Under each serving tray of a delivery robot lies a carrier that stays in place when the tray is lifted off for washing; 24,000 are needed a year. With the datum at the tray's centre and z 0 on its dish surface, the tray is 500 × 410 mm with bowed sides. Its floor's underside is at z −5, and a 3 mm skirt hangs round it to z −18. It has ball studs at (±165, ±105), each for a rubber grommet that fits an 8 mm hole in a 1.5 mm web; the studs' collars sit at z −12 on the grommets' lips, which are 12 mm across and 1.8 mm thick. Under the floor's rear edge, at x 0, is stuck a contact block 18 mm wide and 1.5 mm thick, from y 188.5 to 199.5; its pads hang down to z −18 from y 196.7 outward. Lights along the skirt's sides reach 6.6 mm in from the tray's outline. Front and rear, on the robot's two columns, steel shelves 196 mm wide lie at z −22 from |y| 173.5 outward, with M5 threads at (±65, ±183). The tray may hold 134 N of dishes while a guest leans on its edge, at x 240, with 150 N.

The guest's hand sets the fixing. With the shelves ending at x ±98, 150 N at x 240 lifts the far screws with 150 × 142 / 163 = 131 N, or 65 N each. A carrier that only rested on the shelves would tip, so four M5 screws hold it down.

It is an open lattice, die cast in A380 with all its holes and then painted. The casting fits 9 mm inside the tray's outline, so the skirt hides all but its lowest 4 mm. It is 17 mm high and fills the space from shelf to tray floor. Six ribs one way and four the other support the floor directly. They taper from 4.6 mm at the foot to 2.9 at the top, so that they leave the die.

The ends have 3 mm floors on the shelves. Cups at the four studs hold the 1.5 mm webs for the grommets. The metal enters through a pad in the middle and has about the same way to either end.

The model, in FreeCAD:

```python
"""Tray carrier. The open, die-cast lattice under a tray. It is screwed down on two brackets, the steel shelves, and so ties the robot's two columns together."""

import math
import FreeCAD as App
import Part
from FreeCAD import Vector

Z = Vector(0, 0, 1)
SIDES = (1, -1)
FRONT, REAR = -1, 1
WALL = 3
DRAFT = 1
TRAY_W, TRAY_L, TRAY_SIDE_R, TRAY_CORNER_R = 500, 410, 600, 115
MAT_T = 2
STUDS = [(s * 165, e * 105) for s in SIDES for e in SIDES]
TRAY_SEAT_Z = -11
STUD_COLLAR = (7, 1)
SNAP_D = 12
SNAP_HOLE = 8
SNAP_WEB = 1.5
SNAP_LIP = 1.8
SNAP_Z = TRAY_SEAT_Z - STUD_COLLAR[1] - SNAP_LIP
CARRIER_INSET, CARRIER_Z, CARRIER_TOP, CARRIER_FLOOR, CARRIER_GATE_D = 9, -22, -MAT_T - WALL, 3, 18
CARRIER_RIBS, CARRIER_PAD_Y = ((30, 88, 165), (35, 105)), 168  # x, y; where its ends, which lie on the brackets, begin
CARRIER_SCREWS, CARRIER_HOLE = [(s * 65, e * 183) for e in (FRONT, REAR) for s in SIDES], 6.4  # into the brackets' clinch nuts
CONTACT_FOOT = (18, 11, 1.5)  # of the pads' block, under the tray's floor


def tan(degrees):
    return math.tan(math.radians(degrees))


def peg(point, way, d, length, draft=DRAFT):
    """A cone that is d across at the point and narrows along the way."""
    return Part.makeCone(d / 2, d / 2 - length * tan(draft), length, Vector(*point), way)


def rectangle(w, h):
    x, y = w / 2, h / 2
    return Part.makePolygon([Vector(-x, -y, 0), Vector(x, -y, 0), Vector(x, y, 0), Vector(-x, y, 0), Vector(-x, -y, 0)])


def drafted(shape, z0, z1, draft=DRAFT, y=0):
    """shape(inset) at z0, narrowing to z1."""
    ends = [shape(i).translated(Vector(0, y, z)) for z, i in ((z0, 0), (z1, abs(z1 - z0) * tan(draft)))]
    return Part.makeLoft(ends, True, True)


def across(points, way):
    """The polygon, drawn out along the way."""
    return Part.Face(Part.makePolygon(points + points[:1])).extrude(way)


def tray_outline(inset=0):
    """Straight in front and behind, bowed at the sides, with large round corners."""
    a, b, big, r = TRAY_W / 2 - inset, TRAY_L / 2 - inset, TRAY_SIDE_R - inset, TRAY_CORNER_R - inset
    cy = b - r
    cx = math.sqrt((big - r) ** 2 - cy * cy) + a - big
    turn = math.asin(cy / (big - r))
    p, q, t = (Vector(cx + r * math.cos(k), cy + r * math.sin(k), 0) for k in (turn, turn / 2 + math.pi / 4, math.pi / 2))
    flip = lambda v, i, j: Vector(i * v.x, j * v.y, 0)
    edges = []
    for s in SIDES:
        edges += [
            Part.Arc(flip(p, s, -s), Vector(s * a, 0, 0), flip(p, s, s)).toShape(),
            Part.Arc(flip(p, s, s), flip(q, s, s), flip(t, s, s)).toShape(),
            Part.LineSegment(flip(t, s, s), flip(t, -s, s)).toShape(),
            Part.Arc(flip(t, -s, s), flip(q, -s, s), flip(p, -s, s)).toShape(),
        ]
    return Part.Wire(edges)


def tray_wall(inset, z0, z1, draft=DRAFT):
    return drafted(lambda i: tray_outline(inset + i), z0, z1, draft)


floor, (xs, ys), (wide, _, thick) = CARRIER_Z + CARRIER_FLOOR, CARRIER_RIBS, CONTACT_FOOT
side = [(2.4, CARRIER_Z - 2), (1.35, CARRIER_TOP + 2)]
section = [*side, *((-x, z) for x, z in side[::-1])]
ribs = [across([Vector(s * v + x, -260, z) for x, z in section], Vector(0, 520, 0)) for v in xs for s in SIDES]
ribs += [across([Vector(-260, s * v + x, z) for x, z in section], Vector(520, 0, 0)) for v in ys for s in SIDES]

lattice = tray_wall(CARRIER_INSET, CARRIER_Z, CARRIER_TOP)
cells = tray_wall(CARRIER_INSET + 3.3, CARRIER_TOP + 1, CARRIER_Z - 1, 2).cut(ribs)
lattice = lattice.cut(cells.Solids)

pad_end = TRAY_L / 2 - CARRIER_INSET - 2
solids = [drafted(lambda i: rectangle(2 * xs[1] - 2 * i, pad_end - CARRIER_PAD_Y - 2 * i), CARRIER_Z, floor, 2, e * (pad_end + CARRIER_PAD_Y) / 2) for e in SIDES]
solids += [drafted(lambda i: rectangle(2 * xs[0] - 2 * i, 2 * ys[0] - 2 * i), CARRIER_Z, floor, 2), peg((0, 0, CARRIER_Z + 1), -Z, CARRIER_GATE_D + 1, 2, 3)]  # the die is gated here
solids += [peg((x, y, CARRIER_Z), Z, SNAP_D + 8, CARRIER_TOP - CARRIER_Z, 2) for x, y in STUDS]
lattice = lattice.fuse(solids).removeSplitter()

holes = [peg((x, y, z), way, SNAP_D + 2, 12, -2) for x, y in STUDS for z, way in ((SNAP_Z, Z), (SNAP_Z - SNAP_WEB, -Z))]
holes += [peg((x, y, SNAP_Z - SNAP_WEB - 1), Z, SNAP_HOLE, 4, -2) for x, y in STUDS]
holes += [peg((x, y, CARRIER_Z - 1), Z, CARRIER_HOLE, CARRIER_FLOOR + 2, -2) for x, y in CARRIER_SCREWS]
holes += [drafted(lambda i: rectangle(wide + 6 - 2 * i, 16), CARRIER_TOP - thick - 0.7, 0, -20, e * (TRAY_L / 2 - CARRIER_INSET)) for e in SIDES]  # for the tray's pads
lattice = lattice.cut(holes).removeSplitter()

result = lattice
Part.show(result)
```
